- Drives the rod of a double-acting air cylinder: bore 40 H8, stroke 80 mm, cover faces 100.5 mm apart.
- Each face holds an elastic ring: base 29 x 2.5 mm, with a 30 mm bead 1.2 mm high at its foot. Its pads stand 2.5 mm proud and give up to 2.2 mm.
- Rod, from the front: 11.96 mm shoulder, 8.46 mm spigot 5.2 mm long with a 6.5 x 1 O-ring, then M8 from 7.7 to 15.7 mm behind the shoulder. Nut: 13 mm across flats, 6.8 mm high, 10 N·m. The rear cover's face has a pocket for the nut and the rod's end, 17 mm across and 3 mm deep.
- Bought rings: seal 40 x 32 x 3 with a 2 mm crown, split magnet 39 x 31 x 3, split wear band 40 x 37 x 4.
- At full stroke an air passage opens level with the front face; the seal must not reach it.
- The band takes 172 N and should sit as far from the front as possible.
- 10 bar; 2.4 kN from the rod at the rear stop. 2,000 a year.

Cover faces, stroke and pads leave 100.5 - 80 - 5 = 15.5 mm of length, and three rings must share it. The wear band goes to the rear end, the magnet to the middle and the seal to the front. The seal's middle lies 3.5 mm behind the front face, so its crown stays 0.3 mm short of the passage even with the pads squeezed 2.2 mm.

6061-T6 keeps the moving mass low. The rod hole and the grooves are turned in one chucking, so they run true together. With the outside at 39.4 mm, only the band and the seal touch the bore.

Each face has a 29 mm seat undercut to 30 mm, where the elastic ring's bead snaps in. A rear recess 19 mm across takes most of the nut and leaves an 8 mm web. The rod's shoulder bears on 39 mm²: the nut's 6.3 kN and the stop's 2.4 kN make about 220 MPa, below yield. A 20° cone leads the O-ring into the 8.5 mm hole.

The model, in FreeCAD:

```python
"""Piston. Its rear face is at z = 0, and the rod leaves it toward +z."""

import math

import FreeCAD as App
import Part
from FreeCAD import Vector

BORE = 40  # H8, honed to Ra 0.2 and hard anodised
STROKE = 80
BODY_L = 39.5 + STROKE
EDGE = 0.3  # broken edges
SEAL_LEAD_ANGLE = 20  # the cones that squeeze the seals as they go in: bore, piston hole and rod end
SEAT_DEPTH = 5
PILOT_L = 4.5
CUSHION_D = 29
CUSHION_HOLE_D = 19
CUSHION_BASE = 2.5
BEAD_D = 30
BEAD_GROOVE_W = 1.3
PAD_H = 2.5  # the cushion's travel before metal meets metal
PISTON_Z = SEAT_DEPTH + PILOT_L + PAD_H
PISTON_L = BODY_L - STROKE - 2 * PISTON_Z
PISTON_D = 39.4
BAND_GROOVE_D = 37
BAND_GROOVE_W = 4
BAND_Z = 3.2  # its middle, from the rear face
MAGNET_GROOVE_D = 31
MAGNET_GROOVE_W = 3
MAGNET_Z = PISTON_L / 2
SEAL_GROOVE_D = 32
SEAL_GROOVE_W = 3.25
SEAL_Z = 12
PISTON_GROOVES = {"wear band": (BAND_GROOVE_D, BAND_Z, BAND_GROOVE_W), "magnet": (MAGNET_GROOVE_D, MAGNET_Z, MAGNET_GROOVE_W),
                  "seal": (SEAL_GROOVE_D, SEAL_Z, SEAL_GROOVE_W)}
PISTON_HOLE_D = 8.5
PISTON_HOLE_LEAD = 0.4
NUT_RECESS_D = CUSHION_HOLE_D
NUT_RECESS_DEPTH = 5


def band(inner_d, outer_d, z, width):
    """A groove or ring from z upward."""
    ring = Part.makeCylinder(outer_d / 2, width, Vector(0, 0, z))
    if inner_d > 0:
        ring = ring.cut(Part.makeCylinder(inner_d / 2, width, Vector(0, 0, z)))
    return ring


def circles(part, d, z):
    """The round edges of diameter d at height z."""
    return [e for e in part.Edges if isinstance(e.Curve, Part.Circle)
            and abs(2 * e.Curve.Radius - d) < 1e-4 and abs(e.Curve.Center.z - z) < 1e-4]


piston = Part.makeCylinder(PISTON_D / 2, PISTON_L)
piston = piston.makeChamfer(EDGE, circles(piston, PISTON_D, 0) + circles(piston, PISTON_D, PISTON_L))
for d, middle, width in PISTON_GROOVES.values():
    piston = piston.cut(band(d, BORE, middle - width / 2, width))

# An undercut seat for a cushion ring in each face; the rod's shoulder bears on the front one's floor
for seat in (band(0, CUSHION_D, 0, CUSHION_BASE), band(0, BEAD_D, CUSHION_BASE - BEAD_GROOVE_W, BEAD_GROOVE_W)):
    piston = piston.cut(seat)
    piston = piston.cut(seat.mirror(Vector(0, 0, PISTON_L / 2), Vector(0, 0, 1)))
piston = piston.cut(Part.makeCylinder(NUT_RECESS_D / 2, NUT_RECESS_DEPTH))
piston = piston.cut(Part.makeCylinder(PISTON_HOLE_D / 2, PISTON_L))
piston = piston.makeChamfer(EDGE, circles(piston, CUSHION_D, 0) + circles(piston, CUSHION_D, PISTON_L))

# lead-in for the spigot's O-ring
lead_r = PISTON_HOLE_D / 2 + PISTON_HOLE_LEAD
lead_h = lead_r / math.tan(math.radians(SEAL_LEAD_ANGLE))
piston = piston.cut(Part.makeCone(lead_r, 0, lead_h, Vector(0, 0, PISTON_L - CUSHION_BASE), Vector(0, 0, -1)))

result = piston
Part.show(result)
```
